Please design the side wall of a small turntable's box. The same piece serves left and right, so that makes 10 a year.

The box is 180 mm wide, 160 mm deep and 102 mm high outside. Front and back panels overlap the wall's ends and leave 152 mm between them; their rebates take a wall 9 mm thick. Floor and lid are 9 mm thick and lie flush with the bottom and top edges. Both reach to 85.8 mm from the box's middle, and the wall's outer face is at 90 mm.

The lid carries the drive and the object, 25 N in all, and rests partly on this wall.

On the left, the motor's lead comes through a rubber grommet made for a 12 mm hole in a 9 mm wall, centred 20 mm above the bench. On the right, some air should get out. The room is dry.

At ten a year I rout the wall from 9 mm MDF, which also glues well. It is 152 mm long and 102 mm high.

Top and bottom edges have a rebate 9 mm high and 5 mm deep. A 4 mm lip stays on the outside and hides the edges of lid and floor, with 0.2 mm of play. The lid overlaps the ledge by 4.8 mm. Even if all 25 N came on this one ledge, the pressure would be 25 / (4.8 x 152) = 0.03 MPa.

One 12 mm hole, 20 mm up and in the middle of the length, does both jobs. On the left it takes the grommet, which needs the full 9 mm there. On the right it stays open as a vent. Because the hole is central, the wall has no left or right hand, and one routing program makes them all.

The part in FreeCAD (millimetres):

```python
"""Box side, lying on its outer face; Y points up the wall, and the origin is at mid-height, 51 mm above the bench. The port takes the motor's lead on the left, and is a vent on the right."""

import FreeCAD as App
import Part
from FreeCAD import Vector

BOX_HIGH = 102
BOX_DEEP = 160
PANEL = 9
REBATE = 5
LIP = PANEL - REBATE
SIDE_LONG = BOX_DEEP - 2 * LIP
PORT_D, PORT_HIGH = 12, 20

panel = Part.makeBox(SIDE_LONG, BOX_HIGH, LIP, Vector(-SIDE_LONG / 2, -BOX_HIGH / 2, 0))
inner_high = BOX_HIGH - 2 * PANEL
inner = Part.makeBox(SIDE_LONG, inner_high, PANEL, Vector(-SIDE_LONG / 2, -inner_high / 2, 0))
panel = panel.fuse(inner).removeSplitter()
port = Part.makeCylinder(PORT_D / 2, PANEL + 2, Vector(0, PORT_HIGH - BOX_HIGH / 2, -1))
panel = panel.cut(port)

result = panel
Part.show(result)
```
